We need the mount for the focusing lens of a 45 W laser soldering head; 40 a year. Heights are measured downward from the lower face of the optics casing above.

- The casing has a 30 mm bore on the beam's axis. An M4 set screw points into it 5 mm above the face.
- The lens is 25.4 mm in diameter with a 6 mm rim. Its flat side faces down, at 31.0 mm; the rim's upper edge is at 25.0 mm. The crown, 23.4 mm wide, faces up.
- A ring with 3 mm of M28 x 0.75 thread holds the lens from below.
- A nozzle screws into the same end: M28 x 0.75, shoulder at 40 mm, top at 35 mm.

Parallel light 23 mm wide comes from above, and a camera looks the same way. A bracket stands 23 mm behind the axis. The head accelerates at 5 m/s².

Everything lies on one axis, so this is a turned part. I use 6061 aluminium: light on a moving head, and anodised black so that stray light does not reach the camera.

A 29.96 mm spigot, 9 mm long, centres it in the casing. The set screw meets it near mid-length, where the wall is 3.2 mm. The body is 42 mm in diameter, 2 mm clear of the bracket, and its shoulder sets the height.

The lens slides up a 25.5 mm bore to a ledge at 25.0 mm. Above the ledge the bore is 23.5 mm, which passes the light and still carries the rim. One M28 x 0.75 thread, 8.5 mm long, serves both ring and nozzle. It ends in a 2 mm relief so that the tool can run out. Lens seat and thread are cut in one chucking, so the ring presses the lens squarely.

The model, in build123d:

```python
"""Lens barrel. z runs upward from the laser's focus; the casing's lower face is at z = 86."""

from build123d import *

HERE = Location()
PILOT_PLAY = 0.04


def outline(*corners):
    """A sketch through the corners; a third number rounds that corner."""
    with BuildSketch(mode=Mode.PRIVATE) as sketch:
        Polygon(*(tuple(corner[:2]) for corner in corners), align=None)
        for u, v, *radius in corners:
            if radius:
                fillet(sketch.vertices().sort_by_distance((u, v, 0))[0], radius[0])
    return sketch.sketch


def turned(*corners, place=HERE, mode=Mode.ADD):
    """Revolves a half section of (diameter, z) about the z of the place."""
    section = place * (Plane.XZ * outline(*((d / 2, *rest) for d, *rest in corners)))
    revolve(section, axis=Axis(place.position, Plane(place).z_dir), mode=mode)


CASING_Z = (86, 138)
CASING_BORE = 30
BARREL, BARREL_Z, BARREL_SPIGOT, BARREL_THREAD, APERTURE = 42, (46, CASING_Z[0]), 9, (28, 0.75), 22
LENS, LENS_Z = (25.4, 6, 2.5), 55  # diameter, rim, rise; its flat face over the work
RING_Z = (51.5, 54.5)
BARREL_RELIEF = (28.6, 2)
SPIGOT = CASING_BORE - PILOT_PLAY

(bottom, seat), top, bore, (relief, width) = BARREL_Z, BARREL_Z[1] + BARREL_SPIGOT, LENS[0] + 0.1, BARREL_RELIEF
ledge = LENS_Z + LENS[1]
with BuildPart() as barrel:
    turned((BARREL_THREAD[0], bottom), (BARREL - 3, bottom), (BARREL, bottom + 1.5), (BARREL, seat), (SPIGOT, seat), (SPIGOT, top - 0.6),
           (SPIGOT - 1.2, top), (APERTURE + 1.5, top), (APERTURE + 1.5, ledge), (bore, ledge), (bore, RING_Z[1] + width), (relief, RING_Z[1] + width),
           (relief, RING_Z[1]), (BARREL_THREAD[0], RING_Z[1]))

result = barrel.part
```
